Two of these end the stroke of a robot's vertical shaft if the control fails to. Each sits on the hardened 16 h7 shaft and meets the flat end of a nut, 32 mm across with a 16 mm hole. At its peak the lift drive pushes with 390 N.

The upper one sits where ball grooves run along the shaft, so it must not rely on a full round surface. It also travels down through a tube of 37 mm inside diameter; collar and fastener together must pass. The height along the shaft is limited to 12 mm.

It has to come off with a hand key, leave no mark that would stop the nut sliding over the shaft, and live in dry indoor air. We need 8,000 a year.

A set screw would raise a burr on the shaft, so the collar clamps all round. It is a ring of 30 mm outside, 16 mm bore and 10 mm length, slit once by 1.5 mm and drawn together by an M4 screw across the slit. Free-cutting steel 11SMnPb30 turns and taps quickly; nickel keeps rust off.

Counting only the screw's own force, two halves pressed on with 5.7 kN at a friction of 0.12 hold 2 × 0.12 × 5,700 = 1,370 N, over three times the 390 N. That leaves a margin for the grooves.

The screw's axis lies 11.4 mm from the centre, which leaves 1.15 mm between its hole and the bore. Its head seats 4.5 mm from the middle plane and stands slightly out of the ring, to a radius of about 17 mm. That passes the tube's 18.5 mm. An M4 × 12 engages nearly 7 mm of thread.

The model, in CadQuery:

```python
"""Stop collar."""

import cadquery as cq

CLEARANCE = {3: 3.4, 4: 4.5, 8: 9}
LEAD_IN = 0.4

SHAFT_D = 16
COLLAR_D, COLLAR_T, COLLAR_SLIT, COLLAR_SCREW_X, COLLAR_SEAT = 30, 10, 1.5, 11.4, 4.5
SCREW = 4

part = (
    cq.Workplane("XY")
    .circle(COLLAR_D / 2)
    .circle(SHAFT_D / 2)
    .extrude(COLLAR_T)
    .edges("%CIRCLE")
    .chamfer(LEAD_IN)
)

slit = (
    cq.Workplane("XY", origin=(COLLAR_D / 2, 0, 0))
    .box(COLLAR_D - SHAFT_D + 4, COLLAR_SLIT, COLLAR_T, centered=(True, True, False))
)
part = part.cut(slit)

# clamp screw: clear and counterbored down to the slit, tapped beyond it
part = (
    part.copyWorkplane(cq.Workplane("ZX", origin=(0, COLLAR_D / 2, 0)))
    .pushPoints([(COLLAR_T / 2, COLLAR_SCREW_X)])
    .cboreHole(CLEARANCE[SCREW], 8, COLLAR_D / 2 - COLLAR_SEAT, depth=COLLAR_D / 2)
    .copyWorkplane(cq.Workplane("ZX"))
    .pushPoints([(COLLAR_T / 2, COLLAR_SCREW_X)])
    .hole(SCREW, depth=12)
)

result = part
```
